- Fixed rail of a tool changer on a machine column; 12 a year.
- Datum: the swing axis of the adjoining rail. x runs along this rail, y backward, z up from its lower edge.
- Carriage: 400 mm long, slot 40.2 x 350.2 mm, front face at y -260, travel to x 1,250. Its hooks reach 12 mm over the rear of both edges.
- The adjoining rail sweeps a radius of 260. Swung into line, its end (x 220 to 260) must stop at y 0 and be carried there. It has a groove at z 175, 60 mm high and 18 mm deep, with 10 degree flanks, open toward the swing axis and closed at x 248.
- Toothed racks: back at y -256, z 98 to 122, M8 at x 180, 460, 727 and 1,007.
- End plate at x 1,250: M8 at z 50 and 300.
- Column pads: y 90, x 620 and 985, M24 at z 200, behind cover openings 80 x 210, centred at z 175.
- Guide face: y -130, M12 at x 1,195, z 175.
- Hose duct behind the stop: front at y 20, x 170 to 390.
- Load: 3 kN, 300 mm in front.

Rail, stop and supports must stay in line with each other, so they are one casting in ductile iron GJS-600, milled along its length.

The rail is 40 x 350 mm. Its front is set back 4 mm between two running edges, 35 mm high, which leaves little to finish and seats the racks. Its left end is hollowed to a radius of 260.5, so the adjoining rail swings past.

Two legs, 70 x 200 mm, pass the cover to the column. The left one carries most when the carriage has just come over from the adjoining rail, with its middle at x 200: 3 kN x 785 / 365 = 6.5 kN. At 650 mm that gives at most 4.2 kN m / 467,000 mm3 = 9 N/mm2. Long M24 screws run through them from the front. A foot at the right end stands on the guide face.

Behind the left end an arm carries the stop. A wedge on it, standing out 16 mm, enters the groove, draws the swung rail level and holds it down: the carriage's weight, left of the swing axis, would lift this end.

Everything behind the rail stays between z 55 and 295, clear of the carriage's hooks.

The part in build123d (millimetres):

```python
"""Front track."""

import math
from typing import NamedTuple
from build123d import *

X, Y, Z = Vector(1, 0, 0), Vector(0, 1, 0), Vector(0, 0, 1)
ADD = Mode.ADD
CUT = Mode.SUBTRACT


def frame(origin, z_dir, x_dir=None):
    """The place whose z axis is z_dir."""
    return Plane(origin, x_dir or (Y if abs(z_dir.X) > 0.9 else X), z_dir).location


def grid(xs, ys, zs):
    """Every point with one of the xs, ys and zs; each may be a single number."""
    xs, ys, zs = (v if isinstance(v, (list, tuple)) else [v] for v in (xs, ys, zs))
    return [(x, y, z) for x in xs for y in ys for z in zs]


def about(middle, size):
    return middle - size / 2, middle + size / 2


class Bolts(NamedTuple):
    """A pattern of like screws. seats: where the heads bear; out: the way they come out; grip: the thickness clamped."""

    d: int
    length: int
    grip: float
    out: Vector
    seats: list
    kind: str = "Screw"
    reach: float = 20  # how far it comes along its axis before it enters its hole
    aside: float | list = 0  # further moves, from there outward; a number: that far away from the pattern's middle

    def at(self, place):
        seats = [(place * Pos(seat)).position for seat in self.seats]
        return self._replace(out=(place * Pos(self.out)).position - place.position, seats=seats)

    def clear(self, sink=0):
        """Cuts the clearance holes, with counterbores sink deep."""
        steps = [(CLEARANCE[self.d], -self.out, self.grip)] + [(HEAD[self.d] + 2, self.out, sink)] * (sink > 0)
        add([Solid.make_cylinder(d / 2, length, Plane(frame(seat, way))) for d, way, length in steps for seat in self.seats], mode=CUT)

    def holes(self, depth=None):
        """Diameter, mouths, way and depth of the tapped holes in the piece underneath."""
        return self.d, [Vector(seat) - self.out * self.grip for seat in self.seats], -self.out, depth or self.length - self.grip + self.d / 2

    def tap(self, depth=None):
        rods(*self.holes(depth), CUT)

    def threads(self, depth=None):
        """The tapped holes as a bought unit lists them."""
        reach = self.grip + depth if depth else self.length + self.d / 2
        ends = [(Vector(seat) - self.out * self.grip, Vector(seat) - self.out * reach) for seat in self.seats]
        return [thread(False, self.d, PITCH[self.d], mouth, floor) for mouth, floor in ends]


def thread(male, d, pitch, start, end):
    return {"male": male, "d": d, "pitch": pitch, "from": list(start), "to": list(end)}


CLEARANCE = {5: 5.5, 6: 6.6, 8: 9, 10: 11, 12: 13.5, 16: 17.5, 20: 22, 24: 26, 30: 33}
HEAD = {5: 8.5, 6: 10, 8: 13, 10: 16, 12: 18, 16: 24, 20: 30, 24: 36, 30: 45}
PITCH = {5: 0.8, 6: 1, 8: 1.25, 10: 1.5, 12: 1.75, 16: 2, 20: 2.5, 24: 3, 30: 3.5}
SEAT_H = 10
COLUMN_Y = (230, 1570)
CHANGER = Pos(-1700, 130, 4080)  # the swing axis at the rail's lower edge, from the machine's origin
TRACK_R, TRACK_H, TRACK_T, TRACK_FRONT_L, TRACK_SIDE_L = 260, 350, 40, 1250, 620
TRACK_RACK_Z = 110
TRACK_RECESS = 4
TRACK_FOOT_X = 1145
TRACK_NOTCH = ((20, 62), (35, TRACK_H - 35), 5)  # the web ends where it is 3 thick, not in a knife edge
TRACK_BOLTS = Bolts(12, 60, 45, -Y, [(1195, -CHANGER.position.Y - 45, TRACK_H / 2)], reach=120)
TRACK_LEGS, TRACK_LEG, TRACK_PAD_Y = grid((620, 985), 0, TRACK_H / 2), (70, 200), COLUMN_Y[0] - SEAT_H - CHANGER.position.Y
TRACK_LEG_BOLTS = Bolts(24, 300, 260, -Y, [(x, TRACK_PAD_Y - 260, z + 25) for x, _, z in TRACK_LEGS], reach=100)
TRACK_STOP_BOLTS = Bolts(8, 25, 12, X, grid(12, TRACK_T / 2, (50, TRACK_H - 50)))
SWING_STOP, SWING_STOP_Z = [(265, TRACK_T - TRACK_R), (305, TRACK_T - TRACK_R), (305, 16), (215, 16), (215, 0), (265, 0)], (55, TRACK_H - 55)
RAIL_WEDGE, RAIL_WEDGE_X = (60, 16, 10), (SWING_STOP[3][0], 246)  # height at its root, reach, and the angle of its flanks
SHUTTLE_MODULE = 2
SHUTTLE_RACK_TEETH = 87
SHUTTLE_PITCH = SHUTTLE_MODULE * math.pi
SHUTTLE_RACK_L = SHUTTLE_PITCH * SHUTTLE_RACK_TEETH


def block(x, y, z, mode=ADD, at=((0, 0, 0),)):
    """A box between the limits x, y and z, repeated at each place."""
    with Locations(*at), Locations((sum(x) / 2, sum(y) / 2, sum(z) / 2)):
        Box(*(abs(b - a) for a, b in (x, y, z)), mode=mode)


def rods(d, starts, way, length, mode=ADD):
    """A cylinder from each start."""
    with Locations(*[frame(start, way) for start in starts]):
        Cylinder(d / 2, length, align=(Align.CENTER, Align.CENTER, Align.MIN), mode=mode)


def outline(corners):
    """A face from corners (u, v) or (u, v, radius)."""
    points, edges, ends = [Vector(c[0], c[1]) for c in corners], [], []
    for k, (point, corner) in enumerate(zip(points, corners)):
        radius = corner[2] if len(corner) > 2 else 0
        back, on = (points[k - 1] - point).normalized(), (points[(k + 1) % len(points)] - point).normalized()
        half = math.radians(back.get_angle(on)) / 2
        reach = radius / math.tan(half)
        ends.append((point + back * reach, point + on * reach))
        if radius:
            edges.append(Edge.make_three_point_arc(ends[-1][0], point + (back + on).normalized() * (radius / math.sin(half) - radius), ends[-1][1]))
    edges += [Edge.make_line(ends[k - 1][1], ends[k][0]) for k in range(len(ends)) if (ends[k - 1][1] - ends[k][0]).length > 1e-6]
    return Face(Wire(edges))


def prisms(axis, sections, span, mode=ADD):
    """Outlines drawn out along an axis; their corners are (y, z), (x, z) or (x, y)."""
    plane, way = {"x": (Plane.YZ, X), "y": (Plane.XZ, Y), "z": (Plane.XY, Z)}[axis]
    extrude([Pos(way * min(span)) * (plane * outline(corners)) for corners in sections], abs(span[1] - span[0]), dir=way, mode=mode)


def prism(axis, corners, span, mode=ADD):
    prisms(axis, [corners], span, mode)


def rounded(u, v, radius):
    """Corners of a rectangle between the limits u and v."""
    return [(u[0], v[0], radius), (u[1], v[0], radius), (u[1], v[1], radius), (u[0], v[1], radius)]


def track_section(face, way):
    """Corners (across, z) of the changer's rail: two running edges and a web set back between them."""
    return [(face + way * u, z) for u, z in ((0, 0), (TRACK_T, 0), (TRACK_T, TRACK_H), (0, TRACK_H), (0, TRACK_H - 35), (TRACK_RECESS, TRACK_H - 45), (TRACK_RECESS, 45), (0, 35))]


def rail_wedge(play=0, deeper=0):
    """Corners (y, z) of the wedge on the swing's stop, or of its groove."""
    high, reach, angle = RAIL_WEDGE
    half = [(-y, high / 2 + play - y * math.tan(math.radians(angle))) for y in (0, reach + deeper)]
    return [(y, TRACK_H / 2 - z) for y, z in half] + [(y, TRACK_H / 2 + z) for y, z in half[::-1]]


def shuttle_rack_places():
    """The racks on the adjoining rail (the first) and on this one, each from its start along its own x; lined up, they meet in pitch."""
    face = TRACK_RECESS - TRACK_R
    return [Pos(face, SHUTTLE_RACK_L, TRACK_RACK_Z) * Rot(0, 0, -90), Pos(0, face, TRACK_RACK_Z), Pos(SHUTTLE_RACK_L, face, TRACK_RACK_Z)]


def shuttle_rack_bolts():
    return Bolts(8, 25, 12, -Y, grid((180, 460), -12, 0))


def track_stop_places():
    return [Pos(-TRACK_R + TRACK_T, TRACK_SIDE_L, 0) * Rot(0, 0, 90), Pos(TRACK_FRONT_L, -TRACK_R, 0)]


def track_legs(span, more=0, mode=ADD):
    block(about(0, TRACK_LEG[0] + more), span, about(0, TRACK_LEG[1] + more), mode, TRACK_LEGS)


back = -CHANGER.position.Y
with BuildPart() as track:
    prism("x", track_section(-TRACK_R, 1), (40, TRACK_FRONT_L))
    rods(2 * TRACK_R + 1, [(0, 0, 0)], Z, TRACK_H, CUT)
    prism("y", rounded(*TRACK_NOTCH), (-TRACK_R, 0), CUT)
    block((TRACK_FOOT_X, TRACK_FRONT_L), (TRACK_T - TRACK_R, back), (55, TRACK_H - 55))  # foot on the plate guide
    TRACK_BOLTS.clear(TRACK_R)
    prism("z", SWING_STOP, SWING_STOP_Z)
    prism("x", rail_wedge(), RAIL_WEDGE_X)
    track_legs((TRACK_T - TRACK_R, TRACK_PAD_Y))
    TRACK_LEG_BOLTS.clear(TRACK_R)
    TRACK_STOP_BOLTS.at(track_stop_places()[1]).tap()
    for place in shuttle_rack_places()[1:]:
        shuttle_rack_bolts().at(place).tap()

result = track.part
```
